Each drive wheel of a guide robot hangs on a trailing arm that swings 7.5° up and 4° down, and 300 arms are needed a year for both sides. Measured from the floor under the wheel's axis, y back and z up, the arm turns with a 19.05 mm pin at (−140, 42), where it also meets the end of a 31.75 mm angle beam with its corner on that axis; it holds a 16 mm motor axle with 14 mm flats at (0, 70), which must come out downward, and a 44 mm long spring seat whose underside is at z = 77. A 25 mm rubber stop at y = 54 faces down at z = 90, a 10 mm one at y = 58 faces up at z = 37.8, and at worst the wheel, 50 mm to one side, carries 560 N, while the spring, 22 mm to the other side, presses its seat down with 265 N at the upper stop.

All the interfaces lie in one plane, so the arm is a flat profile, laser-cut from 7.94 mm S235. The same piece serves on either side. Pin, beam and spring seat are welded to it.

The fork is 16.3 mm wide and open below, with a flared mouth, so the axle lifts straight in. Its top ends at z = 77.5, half a millimetre above the seat's underside. The axle's flat therefore bears on the thick seat and not on a cut edge.

A tail runs on between the two stops. Its upper edge is angled so that it lies flat on the upper stop at 7.5°.

With 560 N on the wheel, the upper stop in contact and the spring's help left out, the pivot takes 156 N. That bends the 17.5 mm of steel over the fork with 22 N m, or 54 N/mm². The wheel's offset twists the arm with 28 N m, and the spring's adds 6 N m the same way. The 26 mm deep neck carries these 34 N m at about 73 N/mm² in shear.

CAD program (CadQuery, mm):

```python
"""Swing arm. Its x and y are the robot's y and z. The motor's axle goes up into its open fork, and its tail lies between the two stops."""

import math
import cadquery as cq

IN = 25.4
SWING_ARM_T = 7.94
CHASSIS_Z = 100
WHEEL_D = 140
AXLE_D = 16
AXLE_FLATS = 14
SWING_Y = -140
SWING_Z = 42
BUMP = 7.5
BEAM_LEG = 1.25 * IN
PIVOT_PIN_D = 3 / 4 * IN
SWING_BOSS = 15
BUFFER_D = 25
BUFFER_H = 10
BUMP_Y = 54
TAIL_Z = 52
SEAT_Z = (WHEEL_D + AXLE_FLATS) / 2


def swung(y, z, angle):
    """Where a point of the swing axle is drawn, which comes to y and z when the axle has swung up by that angle."""
    c, s = math.cos(math.radians(angle)), math.sin(math.radians(angle))
    dy, dz = y - SWING_Y, z - SWING_Z
    return SWING_Y + dy * c + dz * s, SWING_Z - dy * s + dz * c


nose, low, high, crown = SWING_Y - SWING_BOSS, SWING_Z - SWING_BOSS, SWING_Z + BEAM_LEG + 4, SEAT_Z + 18
tip, root = (swung(BUMP_Y + y, CHASSIS_Z - BUFFER_H, BUMP) for y in (6, -BUFFER_D - 6))
fork, mouth = AXLE_D / 2 + 0.15, TAIL_Z - 1

# corners (x, y, radius)
corners = [(nose, low, 14), (SWING_Y + 12, low, 30), (SWING_Y + 70, TAIL_Z, 60), (tip[0], TAIL_Z, 3), (*tip, 3), (*root, 6),
           (18, crown, 10), (-18, crown, 20), (SWING_Y + 82, high, 60), (nose, high, 10)]
arm = cq.Workplane("XY").polyline([(x, y) for x, y, _ in corners]).close().extrude(SWING_ARM_T)
for x, y, radius in corners:
    arm = arm.edges(cq.selectors.NearestToPointSelector((x, y, SWING_ARM_T / 2))).fillet(radius)

slot = (
    cq.Workplane("XY")
    .polyline([(-fork - 4, mouth), (fork + 4, mouth), (fork, mouth + 10), (fork, SEAT_Z + 0.5), (-fork, SEAT_Z + 0.5), (-fork, mouth + 10)])
    .close()
    .extrude(SWING_ARM_T)
    .edges("|Z and >Y")
    .fillet(3)
)
pivot = cq.Workplane("XY").center(SWING_Y, SWING_Z).circle(PIVOT_PIN_D / 2 + 0.1).extrude(SWING_ARM_T)

result = arm.cut(slot).cut(pivot)
```
